Plants that use the robot add hoses and cables of their own, and this bracket gives them something to tie to on the arm's moving rear link. It sits on a flat pad on the link's back, 70 mm long, which ends 90 mm to the right of the link's middle plane. The pad has two M8 threads, 36 mm apart along the link and 68 mm from that plane. A gas spring, up to 105 mm across, works beside the link with its axis 189 mm from the plane; the lines must pass outside it, and nothing may stand forward of the pad's face. Allow for 3 kg of lines, shaken at 3 g. Hands reach in here when lines are tied. One per robot, 300 a year.

The spring reaches 189 + 52 = 241 mm from the middle plane, so the ties need an edge beyond that. A flat plate behind the spring does it without any bend. It leaves the pad, slants down along the link and ends about 313 mm out.

Laser-cut S235, 4 mm thick, is enough. The lines weigh on the tip with 3 x 9.81 x 3 = 88 N. The tip lies down the link as well as out, about 267 mm from the pad's lower corner. Across that line the plate is some 82 mm wide at the corner and bends with about 107 MPa, under half of the 235 MPa at which it yields. The slots for the straps lie nearer than the tip, and across them it bends with less than 60 MPa.

Two 9 mm holes take the M8 screws. I add no holes for clamps, as nobody knows yet what a plant will hang there; straps hold the lines. Merely put round the free end they would not stay: it points down when the link is upright and narrows from about 69 to 42 mm, so a shaken strap slides off. So three slots for straps, 6 x 16 mm, run along the outer edge: 40 mm apart, the middle one halfway along, their centres 12 mm in from the edge. The lines lie on the plate's back, and the slots start 16 mm outside the spring, so the straps pass clear of it. The corners have 8 mm radii and all edges are broken by 0.5 mm, so they cut neither hoses nor hands. Paint keeps rust off.

The model, in build123d:

```python
"""Link bracket. X runs up the link from its lower pin, Y to the right from its middle plane; the face at Z = 4 lies on the pad."""

from build123d import *

EDGE_BREAK = 0.5
CLEAR = {3: 3.4, 4: 4.5, 5: 5.5, 6: 6.6, 8: 9, 10: 11, 12: 13.5, 16: 17.5, 20: 22}  # ISO 273
WING_SCREWS = [(327, 68), (363, 68)]
WING, BRACKET = [(310, 48), (380, 48), (380, 100), (315, 190), (300, 260), (155, 315), (130, 280), (225, 215)], 4
STRAP_SLOT, SLOT_PITCH, SLOT_INSET = (16, 6), 40, 12  # the inset is from the outer edge to the slots' centres
HIGH_END, LOW_END = map(Vector, WING[4:6])  # of the outer edge
OUTER_EDGE = Plane((HIGH_END + LOW_END) * 0.5, x_dir=HIGH_END - LOW_END)  # at its middle; Y points out of the plate
LOW = (Align.CENTER, Align.CENTER, Align.MIN)


def break_edges(plate, size=EDGE_BREAK):
    """Chamfers a plate all round, on both faces."""
    chamfer(plate.edges().filter_by(Plane.XY), size)


def rounds(points, d, z0, z1, on=Plane.XY, mode=Mode.ADD):
    with Locations(*[on.location * Pos(x, y, min(z0, z1)) for x, y in points]):
        Cylinder(d / 2, abs(z1 - z0), align=LOW, mode=mode)


def holes(points, d, z0, z1, on=Plane.XY):
    rounds(points, d, z0, z1, on, Mode.SUBTRACT)


with BuildPart() as wing:
    with BuildSketch() as outline:
        Polygon(*WING, align=None)
        fillet(outline.vertices(), 8)
        with Locations(*[OUTER_EDGE.location * Pos(x, -SLOT_INSET) for x in (-SLOT_PITCH, 0, SLOT_PITCH)]):
            SlotOverall(*STRAP_SLOT, mode=Mode.SUBTRACT)
    extrude(amount=BRACKET)
    break_edges(wing)
    holes(WING_SCREWS, CLEAR[8], 0, BRACKET)

result = wing.part
```
